Please draw the panel that carries the electronics on a small humanoid's back. There is one robot a year.

Heights are from the waist's top face; sideways is from the midline, plus to the robot's left.
- Four M3 standoffs on the shoulders hold the panel: 44.5 mm either side, at heights 11.1 and 59.1.
- The power board's M3 posts: -35.7 and -5.2 at height 84.6; -53.5 and -5.2 at height 8.4.
- The controller's M3 posts: 55.5 at heights 91 and 8.5; 22.4 at height 39.
- A battery pack lies below, with its top at height -1. The arms' brackets begin 70 mm from the midline.

Soldered pins stick out of the boards toward the panel, and there are metal brackets in front of it. Servo leads come round both sides at height 22, a heavy battery pair round the left at height 78, and sensor wires pass near the middle. Their pull must not reach the plugs.

Live pins on one side and metal on the other ask for an insulator. Acrylic sheet of 3 mm is stiff enough to bolt boards to, and the laser cuts outline and holes in one go.

The plate is 121 mm wide and 100 mm high. Its lower edge is at height 2, 3 mm above the battery. Its sides end 60.5 mm from the midline, 5 mm past the outermost post and 9.5 mm short of the arms' brackets.

All eleven mounting holes are 3.4 mm, free for M3. Nylon screws suit them, because they cannot clamp the acrylic hard enough to craze it.

The rest of the holes hold cable ties. Two lie 10 mm apart near the middle, for the sensor wires. One sits 7 mm from each side edge at height 22, so a tie can hold the servo leads flat against the smooth edge. One more, 12.5 mm from the left edge at height 78, anchors the battery pair.

CAD program (build123d, mm):

```python
"""Back plate."""

from build123d import *

SERVO_L = 40.4
SERVO_END = 10.1  # output to the nearer end of the case
SERVO_MID = SERVO_END - SERVO_L / 2
EAR_PITCH = 48
HORN_TOP = 18.5
T = 2
WIDTH = 25
BOLT_HOLE = 3.2
U_SPAN = 56
U_MID = HORN_TOP + T - U_SPAN / 2  # middle of a U bracket, in the servo's frame
LONG_U, SHORT_U = 52, 30  # pivot to the web's outer face
SIDE = 14.5  # servo's middle to the outer face of the cradle's base
L_LONG, L_SHORT = 25, SIDE + T  # outer faces of the angle to its two patterns
CRADLE_BACK = -32
LOWER = 2 * SERVO_MID  # the cradle's second pattern, from the output
WAIST_L = 92
WAIST_H = 29
SHOULDER_Y = 34.5
SOLE_T = 1.5
ANKLE_Z = SOLE_T + T + SIDE
KNEE_Z = ANKLE_Z + LONG_U + L_LONG - LOWER
HIP_Z = KNEE_Z + SHORT_U + LONG_U
WAIST_Z = HIP_Z + SIDE + WAIST_H  # its top face
PITCH_Z = WAIST_Z + L_LONG - LOWER
PITCH_Y = SHOULDER_Y - L_SHORT + T - CRADLE_BACK  # ears of the shoulder's pitch servo
PITCH = 2.54
PLATE_T, PLATE_W, PLATE_H, PLATE_R = 3, 121, 100, 2
PLATE_HOLE = 3.4
BOARD_Y = -23
BOARD_Z = WAIST_Z + 46.5
MEGA_Y = 58
MEGA_Z = WAIST_Z + 105
MEGA_HOLES = [(13.97, 2.54), (66.04, 35.56), (96.52, 2.54)]  # of the Mega 2560 hole pattern
TIE_Y, TIE_Z, TIE_SPAN = 5, WAIST_Z + 43, 10  # the cable tie that takes the pull off the breadboard's plugs
BOARD_POSTS = [(5, 15), (-7, 15), (12, -15), (-7, -15)]
CELL_D = 23
RUMP_PAD = (WAIST_L, 44, 3)
RUMP_Z = WAIST_Z - WAIST_H + T + RUMP_PAD[2] + CELL_D / 2
PLATE_Z = RUMP_Z + CELL_D / 2 + 3  # the back plate's lower edge stands clear of the rear pack
EDGE_HOLE = 7
PLATE_TIE_Z, HEAVY_TIE_Z = WAIST_Z + 22, WAIST_Z + 78


def circles(holes):
    with BuildSketch() as sketch:
        for x, y, d in holes:
            with Locations((x, y)):
                Circle(d / 2)
    return sketch.sketch


STANDOFF_SPOTS = [(side * (PITCH_Y + U_MID), PITCH_Z + SERVO_MID + end * EAR_PITCH / 2) for side in (-1, 1) for end in (-1, 1)]
POST_SPOTS = [(BOARD_Y - i * PITCH, BOARD_Z + j * PITCH) for i, j in BOARD_POSTS] + [(MEGA_Y - v, MEGA_Z - u) for u, v in MEGA_HOLES]
TIE_SPOTS = [(TIE_Y + side * TIE_SPAN / 2, TIE_Z) for side in (-1, 1)]
PLATE_HOLES = [(y, z - PLATE_Z, PLATE_HOLE) for y, z in STANDOFF_SPOTS + POST_SPOTS + TIE_SPOTS]
EDGE_SPOTS = [(side * (PLATE_W / 2 - EDGE_HOLE), PLATE_TIE_Z) for side in (-1, 1)] + [(PLATE_W / 2 - WIDTH / 2, HEAVY_TIE_Z)]
PLATE_HOLES += [(y, z - PLATE_Z, BOLT_HOLE) for y, z in EDGE_SPOTS]  # for the leads' ties


def back_plate_outline():
    """x across the robot, y up from the lower edge."""
    with BuildSketch() as outline:
        RectangleRounded(PLATE_W, PLATE_H, PLATE_R, align=(Align.CENTER, Align.MIN))
    return outline.sketch


with BuildPart() as plate:
    with BuildSketch():
        add(back_plate_outline())
        add(circles(PLATE_HOLES), mode=Mode.SUBTRACT)
    extrude(amount=PLATE_T)

result = plate.part
```
